- Covers three motor-cable clamps of a relay, keeps them in place, and leaves access for cables and screwdriver.
- Heights are from the ledges in the bays' back wall, depths forward from that wall, x from the middle bay.
- Bays at 0 and ±17.8 mm. Barriers between them, 3.4 mm thick (2 mm below height 14.8), reach depth 18.5. Their tops lie at 38.7, with horns up to 39.5 from depth 14.2 on. Outer walls start at x = ±25.0 (±25.7 below height 14.8); their tops lie at height 37.5.
- Each ledge is the foot of an opening 9.7 mm wide in the 1.5 mm thick wall. A live strap stands behind it, 3.1 from the wall's front.
- Clamp frames: underside at 2.1, floor 8.4 mm long from depth 0.7 to 9.1. An open clamp passes a 50 N screwdriver push to whatever lies below.
- Clamp screws: depth 6.3, heads 8.5 mm across, rising to 37.0.
- Cables: up to 25 mm², lying on a trough at 6.6.
- Four control-terminal pockets above, at a pitch of 10.3 mm and 39.4 mm wide in all, are open in front from 45.8 to 54.3 and need closing. Their mouths lie 10 behind the front of the bays' back wall.
- Closed panel, -25 to +40 °C; 100,000 a year.

The hard load is the screwdriver. With the clamp open, 50 N goes through the frame into the cover. A rest held only at the front panel would see 50 x 6.0 / 2.6 = 115 MPa, too much for PA6.

Each rest, 8 x 1.4 mm, therefore runs on into the back wall and lies on its ledge. Borne at both ends, with the load spread over the frame's floor, it sees about (25 x 6.15 - 25 x 2.1) / 2.6 = 39 MPa; that is to be tested. A barb at its end drops behind the wall, so the same three rests hold the cover on. Unfilled PA6 V0 lets them flex as they snap.

The cover slides straight on, with slots that pass the barriers. Its 1.2 mm panel has windows 10.3 x 11.2 mm. The screwdriver holes are 7.2 mm, smaller than the screw heads, so a loosened screw stays in. Two arms carry an apron up to close the control pockets.

The model, in FreeCAD:

```python
"""Terminal cover. x is the brief's; z is its height + 34.7, y is -10 - its depth. Cages are the clamp frames."""

import math

import FreeCAD as App
import Part
from FreeCAD import Vector

DRAFT = 0.5
HALF = 27.2
TOP = 103
WALL = 1.5
FRONT = 0
LOW_FRONT = -10
NOSE = -28.5
LOW_IN = LOW_FRONT + WALL
STEP = 73.4
SIDE_TOP = 72.2
HORN = 74.2
HORN_Y = -24.2
BAY_FLOOR, SILL, SHOULDER = 26, 29, 49.5
BAY_HALF, BAY_LOW_HALF = 7.2, 7.9
PITCH = 17.8
POLES = (-PITCH, 0, PITCH)
PARTITIONS = (-PITCH / 2, PITCH / 2)
SCREW_SEAT = LOW_FRONT + 1.6
STRAP_Y = SCREW_SEAT + WALL  # front of the live strap
SADDLE_Z = 41.3
CLAMP_Y = -16.3
COVER_TOP, PANEL_Y, PANEL_T = 75, -23.5, 1.2
WINDOW_HALF, WINDOW_Z = 5.15, (38.5, 49.7)
REST_HALF, REST_Z, REST_LEDGE, REST_CATCH, REST_BARB = 4, (35.4, 36.8), 34.7, LOW_IN + 0.2, 0.6  # the cover's rests under the cages
AUX_PITCH = 10.3
AUX_X = [AUX_PITCH * k for k in (-1.5, -0.5, 0.5, 1.5)]
AUX_HALF = 19.7
SLIP = 0.05


def about(middle, half):
    return middle - half, middle + half


def block(xs, ys, zs):
    """A block from ys[0] to ys[1]; what is deeper than 3 mm gets the draft."""
    depth = abs(ys[1] - ys[0])
    inset = depth * math.tan(math.radians(DRAFT)) if depth > 3.01 else 0
    a = (xs[0], xs[1], zs[0], zs[1])
    b = (xs[0] + inset, xs[1] - inset, zs[0] + inset, zs[1] - inset)
    if ys[0] > ys[1]:
        a, b = b, a
    return Part.makeWedge(a[0], min(ys), a[2], b[2], b[0],
                          a[1], max(ys), a[3], b[3], b[1])


def row(body, xs):
    """Repeats features along x."""
    return [body.translated(Vector(x, 0, 0)) for x in xs]


def pair(xs, ys, zs):
    """A block and its mirror image."""
    return row(block(xs, ys, zs), (0, -sum(xs)))


def across(points, xs):
    """Extrudes a (y, z) outline along x."""
    corners = [Vector(xs[0], y, z) for y, z in points]
    face = Part.Face(Part.makePolygon(corners + corners[:1]))
    return face.extrude(Vector(xs[1] - xs[0], 0, 0))


def round_edge(body, y, z, radius):
    """Fillets the edge that runs along x through (y, z)."""
    edges = [e for e in body.Edges
             if abs(e.CenterOfMass.y - y) < 0.001 and abs(e.CenterOfMass.z - z) < 0.001]
    return body.makeFillet(radius, edges)


def cage_rest():
    """Keeps a cage up. Its end lies in the bay's back wall, which takes the screwdriver's push, and snaps behind it."""
    root, tip, (under, over) = PANEL_Y + PANEL_T, STRAP_Y - 0.2, REST_Z
    rest = across([(root, under), (REST_CATCH, REST_LEDGE + SLIP), (REST_CATCH, REST_LEDGE - REST_BARB), (tip, REST_LEDGE + 0.3),
                   (tip, REST_LEDGE + over - under), (root, over)], about(0, BAY_HALF))
    return rest.common(block(about(0, REST_HALF), (root, tip), (SILL, SADDLE_Z)))


rear, inside = FRONT - 0.05, PANEL_Y + PANEL_T
eave, under, foot = SIDE_TOP + 0.4, STEP + 0.05, BAY_FLOOR + 0.2

roof = [(rear, COVER_TOP + 0.2), (-21.2, COVER_TOP), (PANEL_Y, eave)]
cover = across([*roof, (PANEL_Y, foot), (inside, foot), (inside, 72), (-20.8, under),
                (rear - 0.5, under + 0.2), (rear, under + 0.7)], about(0, HALF))
cover = cover.fuse(pair((25.5, 28), (inside, rear), (eave, under + 1)))
for x in PARTITIONS:
    cover = cover.fuse(block(about(x, 3.5), (-21.1, HORN_Y + 0.1), (72, COVER_TOP)))
for half, top in ((HALF, SIDE_TOP), (PITCH, COVER_TOP)):  # cheeks and sill
    cheek = across([(PANEL_Y, foot), (PANEL_Y, top), (NOSE, top), (NOSE, foot + 0.05)], about(0, half))
    cover = cover.fuse(round_edge(cheek, NOSE, top, 4))
cover = cover.removeSplitter()
cover = cover.common(block(about(0, 27), (rear, NOSE), (0, TOP)))

for x in POLES:
    sections = []
    for y, half, z in ((PANEL_Y, 5.4, 32.5), (NOSE, 6.3, 30.8)):
        sections.append(Part.makePolygon([
            Vector(x - half, y, z), Vector(x + half, y, z),
            Vector(x + half, y, 80), Vector(x - half, y, 80), Vector(x - half, y, z)]))
    cover = cover.cut(Part.makeLoft(sections, True, True))

cover = cover.cut(row(block(about(0, WINDOW_HALF), (PANEL_Y, inside), WINDOW_Z), POLES))
cover = cover.fuse(row(cage_rest(), POLES))
cover = cover.fuse(row(block(about(0, 5), (inside, -11), (71.9, 73.8)), POLES))
cover = cover.cut(row(block(about(0, 6.4), (inside, NOSE + WALL), (foot + 1.3, 29.8)), POLES))  # cores the sill
cover = cover.cut(row(Part.makeCylinder(7.2 / 2, 5, Vector(0, CLAMP_Y, 71)), POLES))

for x, top in ((PITCH / 2, under), (1.5 * PITCH, eave)):  # slots for the barriers
    cover = cover.cut(pair(about(x, PITCH / 2 - BAY_HALF + 0.2), (NOSE, -20), (SHOULDER - 0.2, top)))
    cover = cover.cut(pair(about(x, PITCH / 2 - BAY_LOW_HALF + 0.2), (NOSE, inside), (SILL, SHOULDER)))
    cover = cover.cut(pair(about(x, PITCH / 2 - BAY_LOW_HALF + 0.2), (-24.7, inside), (BAY_FLOOR, SILL + 1)))
cover = cover.cut(pair(about(PITCH / 2, PITCH / 2 - BAY_HALF + 0.2), (NOSE, HORN_Y + 0.1), (70, 76)))
cover = cover.cut(pair(about(PITCH / 2, PITCH / 2 - BAY_HALF + 0.4), (rear, HORN_Y), (STEP - 0.2, HORN + 0.2)))  # grooves pass the horns

# two arms carry the apron that closes the auxiliary screw pockets
cover = cover.fuse(block(about(0, AUX_HALF - 0.2), (rear, -1.2), (80.4, 84.8)))
apron = across([(rear, 84), (-1.2, 84), (-1.2, 87), (-4, 87), (-4, 88.2), (-1.2, 88.9), (rear, 88.9)], about(0, 4.05))
cover = cover.fuse(row(apron, AUX_X))
arm = across([(rear, 74.5), (-5.2, 74.5), (-5.2, COVER_TOP), (-2, COVER_TOP), (-2, 83), (-1.2, 84.8), (rear, 84.8)], about(0, 1.6))
arm = round_edge(arm, -2, COVER_TOP, 3)
cover = cover.fuse(row(arm, (-AUX_PITCH, AUX_PITCH)))

result = cover.removeSplitter()
Part.show(result)
```
